- Carries five photodiodes under glass, so that their currents tell a satellite where the Sun is, in two directions.
- Each diode: 11.5 x 11.5 x 1.4 mm, bonded down, with its leads going out through the back in a 3.2 mm sleeve.
- Glass: 60.6 x 60.6 x 1, corner radius 13.5. It must not touch the diodes.
- Datum: centre of the back face. That face lies on a housing 72 across with corners cropped by 11, open inside over 60 x 60 with corners of radius 16.
- Two M2.5 screws come through the housing at (-28, -28) and (28, 28) and stand 4 mm above its rim.
- Heads of M3 screws at (±35, ±35) must stay within a driver's reach from the front.
- Stray reflections spoil the reading. Vacuum follows a fast ascent.
- Needed: four a year.

Diodes that all lie flat would only tell how strong the Sun is. I put one on top of a low pyramid and four on its flanks. The pyramid falls 4 mm over 14.5, about 15 degrees. One degree of Sun angle then changes the difference between two opposite diodes by 2 x sin 15.4° x sin 1°, or 0.9 % of full signal, and all five still see the Sun when it is square on. Each flank is 15 mm long, enough for an 11.5 mm diode.

The block is 9 mm high, with a 1 mm step for the glass. The top diode ends at 6.9 mm and the glass begins at 8, so they stay 1.1 mm apart.

It is milled from 6061, pocket and pyramid in one set-up from the front, and anodised black against reflections. The outline is 74 mm across with cropped corners, which keep the M3 heads free. The M2.5 threads are blind, 6.5 mm deep from behind, in the metal outside the pocket's round corners. Two 1.5 mm holes in the floor vent the space under the glass into the housing.

CAD program (CadQuery, mm):

```python
"""Sun mask."""

import cadquery as cq

SUN_BODY = 72
SUN_CROP = 11
SUN_H = 22
SUN_TOP = 31
SUN_MASK_SCREW = 28
PYRAMID_BASE = 44
PYRAMID_TOP = 15
PYRAMID_FLOOR = 1.5
PYRAMID_H = 4
VENT_D = 1.5


def holes(points, d, depth):
    """Holes that go in from below. A hole of a screw's own diameter is tapped."""
    return cq.Workplane("XY").pushPoints(points).circle(d / 2).extrude(depth)


def plate(size, r, z, height):
    """A rounded square plate, standing at that height."""
    return cq.Workplane("XY", origin=(0, 0, z)).rect(size, size).extrude(height).edges("|Z").fillet(r)


SUN_MASK_SCREWS = [(-SUN_MASK_SCREW, -SUN_MASK_SCREW), (SUN_MASK_SCREW, SUN_MASK_SCREW)]
PYRAMID_RUN = (PYRAMID_BASE - PYRAMID_TOP) / 2
DIODE_OFFSET = (PYRAMID_TOP + PYRAMID_RUN) / 2
DIODE_SEATS = [(0, 0), (DIODE_OFFSET, 0), (0, DIODE_OFFSET), (-DIODE_OFFSET, 0), (0, -DIODE_OFFSET)]
GLASS, GLASS_R, GLASS_T, DIODE_WAY_D = 61, 13.5, 1, 3.2


def make_sun_mask():
    """The black face: five photodiodes on a low pyramid, under glass. The room under the glass is vented through the housing."""
    height = SUN_TOP - SUN_H
    vent_y = (PYRAMID_BASE + GLASS - 3) / 4
    pyramid = (
        cq.Workplane("XY", origin=(0, 0, PYRAMID_FLOOR))
        .rect(PYRAMID_BASE, PYRAMID_BASE)
        .workplane(offset=PYRAMID_H)
        .rect(PYRAMID_TOP, PYRAMID_TOP)
        .loft(ruled=True)
    )
    return (
        cq.Workplane("XY")
        .rect(SUN_BODY + 2, SUN_BODY + 2)
        .extrude(height)
        .edges("|Z")
        .chamfer(SUN_CROP)
        .cut(plate(GLASS, GLASS_R, height - GLASS_T, GLASS_T))
        .cut(plate(GLASS - 3, GLASS_R - 1.5, PYRAMID_FLOOR, height - PYRAMID_FLOOR))
        .union(pyramid)
        .cut(holes(DIODE_SEATS, DIODE_WAY_D, height - 2))
        .cut(holes(SUN_MASK_SCREWS, 2.5, 6.5))
        .cut(holes([(0, -vent_y), (0, vent_y)], VENT_D, PYRAMID_FLOOR))
    )


result = make_sun_mask()
```
